A robot's wrist housing has a belt drive on each flank, and each needs a cover. Datum: the wrist's bend axis, with z = 0 at the cover's seat and x = 0 to −188 running back along the housing.

- The housing's sides have draft, so its two seat faces differ. The one with the pulley at x = −150 is 95.2 mm wide and ends in a 52.6 mm radius round the datum; the other is 94.2 mm wide and ends in 52.1 mm.
- A rubber gasket, 0.8 mm thick when squeezed, lies between the housing and the cover. Heights count from its top.
- The larger opening is 70 mm wide, runs back to x = −180, and has a 43.5 mm radius round the datum.
- M4 threads: (−172, ±41), (−85, ±41), (33.6, ±33.6).
- One flank has a pulley of 18 mm radius at x = −150 and a belt loop of 17 mm at 0. The other has 18 mm at x = −97 and a belt loop of 27 mm at 0.
- The drives stand up to 18.7 mm above the seat. Under the larger belt loop a reducer of 32 mm radius round the datum stands 4.7 mm above it.
- Expect knocks, dust and oil mist.
- 600 a year.

Both flanks have the same screw pattern, symmetrical about the x axis, so one cover can serve both if it clears either drive. That means one pattern for 600 castings a year. It is sand cast in A356, which takes knocks, and the seat is milled flat for the gasket, which keeps out dust and oil mist.

A raised hump covers the pulleys. It is 25 mm high with a 4 mm wall, so the inside is 21 mm high and clears the drives by 2.3 mm. In plan it is 60 mm wide along the belt and swells to 41 mm radius round the datum, for the reducer under the larger belt loop. Its sides slope 7°, so it leaves the sand easily, and its top edge is rounded by 9 mm.

The rim keeps 1.1 mm inside the housing's edge on one flank and 0.6 mm on the other, which hides only the smallest casting errors; with a larger one the rim overhangs the edge. It is 5.5 mm thick, spot-faced to 4 mm at the six 4.5 mm holes so that the screw heads sit flat.

The part in CadQuery (millimetres):

```python
"""Wrist cover."""

import math
import cadquery as cq

SPOT = 1.5
CLEAR = {3: 3.4, 4: 4.5, 5: 5.5, 6: 6.6, 8: 9, 10: 11, 12: 13.5, 14: 15.5, 16: 17.5}


def polar(r, angle):
    return r * math.cos(math.radians(angle)), r * math.sin(math.radians(angle))


FORK_R = 54
FORK_HALF = 49
COVER_REAR, COVER_INSET, COVER_T, COVER_H, COVER_WALL, COVER_HUMP = -188, 2.5, 4, 25, 4, (41, 30)
COVER_SCREWS = [(-172, 41), (-172, -41), (-85, 41), (-85, -41), polar(47.5, 45), polar(47.5, -45)]


def drafted(profile, height, edge, slope):
    """A profile on the XY plane drawn up with draft, its top edge rounded."""
    return profile.extrude(height, taper=slope).faces(">Z").edges().fillet(edge)


def keyhole(rear, half, r, corner, blend):
    """A band along -x that ends in a circle about the origin."""
    # the blend's centre is (x, half + blend); it meets the circle at (tx, ty)
    x = -math.sqrt((r + blend) ** 2 - (half + blend) ** 2)
    tx, ty = x * r / (r + blend), (half + blend) * r / (r + blend)
    return (
        cq.Workplane("XY")
        .moveTo(rear + corner, -half)
        .lineTo(x, -half)
        .tangentArcPoint((tx, -ty), relative=False)
        .threePointArc((r, 0), (tx, ty))
        .tangentArcPoint((x, half), relative=False)
        .lineTo(rear + corner, half)
        .tangentArcPoint((rear, half - corner), relative=False)
        .lineTo(rear, corner - half)
        .tangentArcPoint((rear + corner, -half), relative=False)
        .close()
    )


def cover_hump(inset=0):
    r, half = COVER_HUMP
    return drafted(keyhole(COVER_REAR + 5 + inset, half - inset, r - inset, 24 - inset, 50 + inset), COVER_H - inset, 9 - inset, 7)


def wrist_cover_outline():
    return keyhole(COVER_REAR, FORK_HALF - COVER_INSET, FORK_R - COVER_INSET, 12, 120)


def wrist_cover_skin():
    top = COVER_T + SPOT
    r = COVER_HUMP[0] + 1
    # the foot of the hump, inside the plate's own rim
    foot = cq.selectors.BoxSelector((COVER_REAR + 4, -r, top - 0.5), (r, r, top + 0.5), boundingbox=True)
    return drafted(wrist_cover_outline(), top, 1, 2).union(cover_hump()).edges(foot).fillet(2)


cover = (
    wrist_cover_skin()
    .cut(cover_hump(COVER_WALL))
    .copyWorkplane(cq.Workplane("XY", origin=(0, 0, COVER_T + SPOT)))
    .pushPoints(COVER_SCREWS)
    .cboreHole(CLEAR[4], 8, SPOT)
)

result = cover
```
